Please design the cap that keeps a chain wheel on its fixed axle and closes the wheel's open centre. The wheel turns; the cap doesn't.

All positions are along the axle, from the outer face of the board that carries it.

- The axle ends in a knurled neck, 0.81 mm across before the knurl's crests are raised, from 7.1 to 8.9 mm. Its shoulder at 7.1 mm is the only stop.
- The wheel has a pocket 2.5 mm across with its floor at 7.0 mm. Its hub is 6.6 mm across and ends at 8.6 mm.
- The robot's width limit lies at 12.1 mm.

When the robot skids sideways the wheel pushes outward with up to 0.3 N. The wheel is acetal and runs without oil, indoors. We need 24 caps a year.

The cap must grip a knurled steel neck and let acetal rub on it, so PA6 suits: it gives a little over the knurl and runs dry. At 24 a year it is turned from bar.

A boss 2.4 mm across enters the wheel's pocket with 0.05 mm of clearance all round. Its blind bore is 0.8 mm across and 2.0 mm deep, with a flat end, which leaves 0.2 mm of room beyond the 1.8 mm neck. Without that room, a bore only 0.05 mm too short would stop the cap at the neck's end instead of on the shoulder, and the wheel's play would grow from 0.1 to 0.15 mm. Pressed home on the shoulder, the boss stops 0.1 mm short of the pocket floor, and that is the wheel's play outward.

The brim is 6.2 mm across, just under the hub's diameter. It stands 0.15 mm clear of the hub's face, so the wheel touches only the small boss, where friction has little leverage.

The outside is a shallow dome ending at 9.9 mm, 2.2 mm inside the width limit. It has a milled slot, 1.0 mm wide and 0.5 mm deep, which leaves 0.3 mm of nylon over the bore; that is enough, as the neck doesn't press on it.

CAD program (build123d, mm):

```python
"""Hub cap."""

from build123d import *

END_PLAY, HUB_PLAY = 0.05, 0.1  # the brim's further clearance from the hub, and the wheel's play outward
WHEEL_NECK_D = 0.8
HUB_END = 8.6
POCKET_AT = 7.0
RING_D, RING_LENGTH = 2.4, 1.8
WHEEL_AXLE_END = POCKET_AT + HUB_PLAY + RING_LENGTH
CAP_BORE_END = WHEEL_AXLE_END + 0.2  # room beyond the neck, so that the cap stops on the shoulder
CAP_D = 6.2
CAP_RIM = 0.6
CAP_END = 9.9
CAP_SLOT = 1.0
CAP_SLOT_DEPTH = 0.5
LOW = (Align.CENTER, Align.CENTER, Align.MIN)
CAP_FOOT, CAP_BRIM = POCKET_AT + HUB_PLAY, HUB_END + HUB_PLAY + END_PLAY
CAP_CROWN = CAP_END - CAP_BRIM - CAP_RIM
CAP_DOME_R = ((CAP_D / 2) ** 2 + CAP_CROWN ** 2) / (2 * CAP_CROWN)

bore = WHEEL_NECK_D / 2
with BuildPart() as cap:
    with BuildSketch(Plane.XZ):
        with BuildLine():
            Polyline((0, CAP_END), (0, CAP_BORE_END), (bore, CAP_BORE_END), (bore, CAP_FOOT), (RING_D / 2, CAP_FOOT), (RING_D / 2, CAP_BRIM),
                     (CAP_D / 2, CAP_BRIM), (CAP_D / 2, CAP_BRIM + CAP_RIM))
            RadiusArc((CAP_D / 2, CAP_BRIM + CAP_RIM), (0, CAP_END), -CAP_DOME_R)
        make_face()
    revolve(axis=Axis.Z)
    with Locations((0, 0, CAP_END - CAP_SLOT_DEPTH)):
        Box(2 * CAP_D, CAP_SLOT, 1, align=LOW, mode=Mode.SUBTRACT)

result = cap.part
```
